- Top cover of a toy quadcopter shaped like a formula car. It closes the openings in the foam body and gives the cockpit and engine cover their look.
- Datum: floor level, midway between front and rear rotors; y toward the tail, z up.
- Foam body: the cover follows its crown, which rises from z 26 at y -69 to z 47 at y 10. The largest opening spans x ±18.6 and y -26 to 30. Two 1.8 mm holes at x ±20.6, y 4 go down to z 31.5.
- Frame: two hollow towers on the centre line, with tops at y -60, z 21 and y 33.5, z 37. Each top is 1 mm thick with a 1.6 mm hole, reached from below. The foam is open above both, at least 3.8 mm wide. The frame's two front cheeks stand outside the foam at x ±10.3 to ±11.5, y -52 to -37, with tops at z 25; the cover's lower edge must stay above them.
- Loads: handling, bumps and propeller wash. Every gram costs flight time.
- 200,000 a year.

The cover must be light, yet bridge an opening 37 mm wide. I mould it in PP with a 0.72 mm wall. Its inner face is the body's own outer surface, so it lies on the foam all round.

Two bosses, about 3.1 mm across at their ends, reach down to the frame's towers. Thread-forming screws of 1.4 x 5 mm come up from below, so no heads show. After the 1 mm tower top, 4 mm of thread is left; the pilot holes are 6 mm deep, so the screws can't bottom. Two pegs of about 1.9 mm push into the foam's 1.8 mm holes and hold the wide middle down between the screws.

The styling costs little material. The cockpit opening is crossed by hoops 2 and 3.8 mm wide, two 1.5 mm straps frame a window on each side at the tail, and five louvres a side stand 0.5 mm proud.

CAD program (FreeCAD, mm):

```python
"""Canopy."""

import math
import FreeCAD as App
import Part
from FreeCAD import Vector

SCREW_L = 5
PILOT_D = 1.1
BOSS_D = 3.2
FUSELAGE = [
    (-85, 16, (1, 15.8), (3.5, 15.4), (6, 14.8), (6.6, 11), (6.2, 9)),
    (-78, 21.2, (1.6, 20.9), (4.2, 19.7), (6.9, 18), (7.8, 11), (7.4, 9)),
    (-66, 27.3, (4.8, 26.6), (6.3, 25.8), (8, 24.6), (9.8, 11), (9.4, 9)),
    (-53, 29.6, (6.2, 29), (7.6, 28.1), (9.2, 26.8), (10.6, 11), (10.2, 9)),
    (-42, 30.6, (6.2, 30), (7.6, 29), (9.2, 27.5), (10.6, 11), (10.2, 9)),
    (-37, 31.4, (6.2, 30.8), (7.8, 29.6), (9.6, 27.8), (11, 13), (10.4, 9)),
    (-31, 32.2, (7.5, 31.4), (10.8, 29.7), (15, 27.8), (16.6, 15), (15, 9)),
    (-23, 33.3, (9.5, 32.6), (13.8, 30.8), (19.4, 28.8), (22.4, 17.5), (19.6, 9)),
    (-10, 36, (11, 34.6), (16, 32.8), (22, 31), (28, 20.5), (22, 9)),
    (-3, 46.2, (5.2, 45.5), (9.8, 42), (22.2, 35.8), (29, 22), (22, 9)),
    (9, 47.4, (5.2, 46.7), (10, 43), (23.6, 36.6), (28, 24.3), (22, 9)),
    (18, 47.4, (5, 46.7), (10.5, 43.2), (18.5, 38), (22, 26), (19.6, 9)),
    (28, 47, (4.8, 46.3), (10, 42.6), (14.4, 36.8), (16.6, 27), (15.4, 9)),
    (40, 46.6, (4.5, 45.9), (9, 42), (12.4, 36.5), (14, 27), (13.2, 21)),
    (54, 46.2, (4, 45.4), (8.4, 41.4), (11.6, 36.5), (13.6, 27), (13, 21)),
    (62, 45.8, (3, 45), (6, 41.5), (10, 35), (12.4, 27), (11.8, 23)),
    (80, 45, (2.4, 44.2), (4.5, 41), (8, 34), (9, 27), (8.6, 25)),
]
COCKPIT = [
    (-44.5, 29.6, (1, 29.5), (1.6, 29.2), (2.6, 28.8), (3, 28), (2.5, 27)),
    (-42, 32.6, (1.3, 32.4), (2, 31.8), (4.6, 30.8), (5.6, 28), (5, 27)),
    (-38, 34.4, (1.6, 34.2), (2.3, 33.5), (5.2, 32.2), (6.8, 28), (6, 27)),
    (-30, 36.8, (2.3, 36.6), (3, 35.7), (7, 33.8), (9.4, 28), (8, 27)),
    (-21, 39.4, (3, 39.2), (3.8, 38.1), (9, 35.9), (12, 28), (10, 27)),
    (-13, 41.6, (3.4, 41.4), (4.3, 40), (9.8, 37.8), (13.4, 28), (11, 27)),
    (-8, 44.6, (3.8, 44.4), (5, 41.6), (9.8, 39.4), (13.4, 28), (11, 27)),
    (0, 45, (3, 44.7), (4.4, 41.6), (9, 39.6), (12, 28), (11, 27)),
]
CREASE = 1.2                                     # the skin's edges are blended over this much each way
CANOPY_T, CANOPY_RIM = 0.72, 1.6                 # wall, and the height of the ridges beside the cockpit
CANOPY = [(0, -69.5), (5, -66.3), (7, -52), (10.2, -51.6), (10.2, -36.9), (8, -35.5), (13.6, -31), (18.2, -23), (21, -9),
          (21.4, -3), (22.6, 6.5), (22.6, 8.5), (16, 16), (7, 26), (5.2, 39.4), (12.2, 39.4), (11.7, 54.4), (5, 54.4), (0, 55)]
CANOPY_WINDOW = [(5.2, 40.9), (10.5, 40.9, 1), (10.1, 52.9, 1), (5, 52.9)]  # its two straps frame a white panel over the rear axle
CANOPY_HOOPS = [(-39, -37), (-24.6, -20.8)]      # across the cockpit
LOUVRES, LOUVRE, LOUVRE_STEP, LOUVRE_H = 5, dict(x=(13.9, 18.4), y=(-11.2, -10.4)), (-0.75, 1.75), 0.5  # the lowest slat, and the step to the next
CANOPY_OPENING = [(0, -44.8), (4.2, -44), (6.2, -41), (6.6, -36), (9, -27), (11.8, -12.4), (9.8, -9.4), (4.6, -11.2), (3.8, -14.6), (0, -15)]
CANOPY_RIDGE = [(6.9, -35.3), (9.2, -27), (12, -12.3), (8.2, -3.5), (9.6, -3), (13.4, -12.2), (10.5, -27.3), (8.1, -35)]
CANOPY_BOSSES = [(-60, 21), (33.5, 37)]          # y, lower face
CANOPY_PEG = dict(x=20.6, y=4, d=2, low=32)      # pushed into the foam
FRONT_CHEEK = dict(y=(-52, -37), top=25)


def both_sides(half):
    """A closed outline from its right half, which starts and may end on the centre line."""
    return [*half, *((-p[0], *p[1:]) for p in reversed(half) if p[0])]


def blended(points, blend):
    """A closed wire through points in space, each corner blended."""
    corners = [Vector(*p) for p in points]
    cuts = []
    for before, here, after in zip(corners[-1:] + corners, corners, corners[1:] + corners[:1]):
        cuts.append([here + (p - here) * min(0.4, blend / (p - here).Length) for p in (before, after)])
    edges = []
    for here, (a, b), (c, _) in zip(corners, cuts, cuts[1:] + cuts[:1]):
        curve = Part.BezierCurve()
        curve.setPoles([a, here, b])
        edges += [curve.toShape(), Part.LineSegment(b, c).toShape()]
    return Part.Wire(edges)


def outline(points, z=0):
    """A face at height z from corners (x, y) or (x, y, radius)."""
    corners = [Vector(p[0], p[1], z) for p in points]
    turns = []
    for before, here, after, p in zip(corners[-1:] + corners, corners, corners[1:] + corners[:1], points):
        if len(p) > 2 and p[2]:
            a, b = (before - here).normalize(), (after - here).normalize()
            half = a.getAngle(b) / 2
            reach = p[2] / math.tan(half)
            middle = (a + b).normalize() * (p[2] / math.sin(half) - p[2])
            turns.append([here + a * reach, here + middle, here + b * reach])
        else:
            turns.append([here])
    edges = []
    for turn, following in zip(turns, turns[1:] + turns[:1]):
        if len(turn) > 1:
            edges.append(Part.Arc(*turn).toShape())
        edges.append(Part.LineSegment(turn[-1], following[0]).toShape())
    return Part.Face(Part.Wire(edges))


def stations(rows, step):
    """Half sections at even steps: straight between the rows, eased where they meet."""
    flat = [[r[0], 0, r[1], *(v for p in r[2:] for v in p)] for r in rows]

    def at(y):
        a, b = next(((a, b) for a, b in zip(flat, flat[1:]) if y <= b[0]), flat[-2:])
        return [u + (v - u) * (y - a[0]) / (b[0] - a[0]) for u, v in zip(a, b)]

    first, last = flat[0][0], flat[-1][0]
    count = round((last - first) / step)
    eased = [[sum(c) / 3 for c in zip(*(at(first + (last - first) * k / count + d * step) for d in (-0.6, 0, 0.6)))] for k in range(count + 1)]
    return [(r[0], [Vector(x, z, 0) for x, z in zip(r[1::2], r[2::2])]) for r in eased]


def skin(rows, step, grow=0):
    """The solid through half sections, grown outward by a wall's thickness."""
    cuts, wires = stations(rows, step), []
    for k, (y, half) in enumerate(cuts):
        (y0, ahead), (y1, behind) = cuts[max(k - 1, 0)], cuts[min(k + 1, len(cuts) - 1)]
        ring = [Vector(-half[1].x, half[1].y, 0), *half, Vector(0, half[-1].y, 0)]
        points = []
        for before, here, after, p, q in zip(ring, ring[1:], ring[2:], ahead, behind):
            a, b = (here - before).normalize(), (after - here).normalize()
            way = (a + b).normalize()
            out = Vector(-way.y, way.x, 0)
            moved = here + out * (grow * math.hypot(1, (q - p).dot(out) / (y1 - y0)) / way.dot(a))
            points.append((moved.x if here.x else 0, y, moved.y))
        wires.append(blended(both_sides(points), CREASE))
    return Part.makeLoft(wires, True, False, False, 8)


def fuselage(grow=0):
    return skin(FUSELAGE, 3, grow)


def cockpit(grow=0):
    return skin(COCKPIT, 2, grow)


def upright(plan, z0=0, z1=60):
    """A plan outline (x, y) drawn straight up."""
    return outline(plan, z0).extrude(Vector(0, 0, z1 - z0))


def post(x, y, d, z, draft=0.6):
    """A drafted boss or hole that has its full size at z[0] and narrows toward z[1]."""
    high = abs(z[1] - z[0])
    way = Vector(0, 0, math.copysign(1, z[1] - z[0]))
    return Part.makeCone(d / 2, d / 2 - high * math.tan(math.radians(draft)), high, Vector(x, y, z[0]), way)


def pair(shape):
    return [shape, shape.mirror(Vector(0, 0, 0), Vector(1, 0, 0))]


def canopy_outside():
    """The canopy before the body's shape is taken out of it."""
    opening = upright(both_sides(CANOPY_OPENING))
    for y0, y1 in CANOPY_HOOPS:
        opening = opening.cut(Part.makeBox(40, y1 - y0, 60, Vector(-20, y0, 0)))

    plan = upright(both_sides(CANOPY), FRONT_CHEEK["top"] + 0.2)
    plan = plan.cut([*opening.Solids, *pair(upright(CANOPY_WINDOW))])

    (x0, x1), (y0, y1) = LOUVRE["x"], LOUVRE["y"]
    limit = fuselage(CANOPY_T + LOUVRE_H)
    louvres = []
    for k in range(LOUVRES):
        corner = Vector(x0 + LOUVRE_STEP[0] * k, y0 + LOUVRE_STEP[1] * k, 30)
        slat = Part.makeBox(x1 - x0, y1 - y0, 20, corner)
        louvres += [one.common(limit) for one in pair(slat)]

    limit = fuselage(CANOPY_RIM)
    ridges = [one.common(limit) for one in pair(upright(CANOPY_RIDGE, 27))]

    outside = fuselage(CANOPY_T).fuse(cockpit(CANOPY_T)).common(plan)
    return outside.fuse([*ridges, *louvres])


def canopy_fixings():
    """Two screw bosses and two pegs under the canopy"""
    fixings = []
    for y, low in CANOPY_BOSSES:
        boss = post(0, y, BOSS_D + 0.2, (low + 12, low))
        fixings.append(boss.cut(post(0, y, PILOT_D + 0.05, (low, low + SCREW_L + 1), 0.5)))
    for side in (1, -1):
        fixings.append(post(side * CANOPY_PEG["x"], CANOPY_PEG["y"], CANOPY_PEG["d"], (40, CANOPY_PEG["low"])))
    limit = fuselage(CANOPY_T / 2)
    return [one.common(limit) for one in fixings]


canopy = canopy_outside()
canopy = canopy.cut([fuselage(), cockpit()])
canopy = canopy.fuse(canopy_fixings())

result = canopy
Part.show(result)
```
